An actuator on a drone opens a fire extinguisher by pulling its squeeze lever, and we need the link between the two: 120 a year. The actuator's rod ends in a shoulder, 8 mm across, with an M4 stud 8 mm long. Measured from that shoulder, the resting lever is a flat strip, 14 mm wide, that crosses the rod's axis from 12 to 15 mm. It arrives from the far end, moving along the axis, when a cylinder is slid in. The crew then secures it by hand with a detent pin, 5 mm in diameter with a 20 mm grip. The lever needs 2 mm of free travel each way, so that fitting the pin can't open the valve. Pull is 200 N, 300 N at most, in powder and rain.

The lever comes in endwise, so the link is a fork open at the far end, with the pin closing it behind the lever. The free travel places everything: the slot's floor is at 9.6 mm, 2.4 mm before the lever, as lining up the fork can take 0.35 mm of that, and the pin's near side is at 17 mm, 2 mm behind it. That puts the pin's axis at 19.5 mm.

The slot is 15 mm wide for the 14 mm lever. Outside, the fork is 19.6 mm wide, just inside the pin's 20 mm grip, which leaves 2.3 mm cheeks. The weakest place is the 1.9 mm of metal beyond the 5.2 mm pin hole: 150 N a cheek over 2 × 1.9 × 2.3 mm² is about 17 MPa, so 6061 is plenty.

The 9.6 mm base takes the whole M4 stud, and the fork stays on the rod for good. Screwed home, though, its slot stops at any angle, and the lever enters only within about 5° of true. So the fork is backed off the shoulder by up to half a turn, 0.35 mm, until the slot lines up with the lever, and thread lock holds it there. With the slot's floor at 10 mm, that could leave only 1.65 mm before the lever, 0.35 mm too little; at 9.6 mm, it leaves at least 2.05 mm. The body is 24 x 10 mm, milled from bar and faced off, with the pin hole drilled in a jig. It is tumbled, since hands work here, and anodised.

The model, in OpenSCAD:

```openscad
// Lever fork. Screwed on the actuator's rod, in line with the lever, and thread-locked for good. The valve's lever slides into it, and a detent pin closes it behind the lever.

$fn = 96;

eps = 0.01;

SLIP = 0.1;  // play of the pin in its hole, a side

// from the fork's rod end; the lever has at least 2 of lost motion each way, even with the fork backed off by 0.35
FORK_SIZE = [24, 10, 19.6];
FORK_BASE = 9.6;
FORK_SLOT = 15;
FORK_PIN_X = 19.5;
FORK_PIN = 5;

length = FORK_SIZE[0];
thick = FORK_SIZE[1];
width = FORK_SIZE[2];

module block(x0, x1, y0, y1, z0, z1) {
    translate([x0, y0, z0])
        cube([x1 - x0, y1 - y0, z1 - z0]);
}

module fork() {
    difference() {
        block(0, length, -thick / 2, thick / 2, -width / 2, width / 2);

        // slot for the lever
        block(FORK_BASE, length + eps, -thick / 2 - eps, thick / 2 + eps, -FORK_SLOT / 2, FORK_SLOT / 2);

        // hole for the rod
        translate([-eps, 0, 0])
            rotate([0, 90, 0])
                cylinder(d = 4, h = FORK_BASE + 2 * eps);

        // hole for the detent pin
        translate([FORK_PIN_X, 0, 0])
            cylinder(d = FORK_PIN + 2 * SLIP, h = width + 2 * eps, center = true);
    }
}

fork();
```
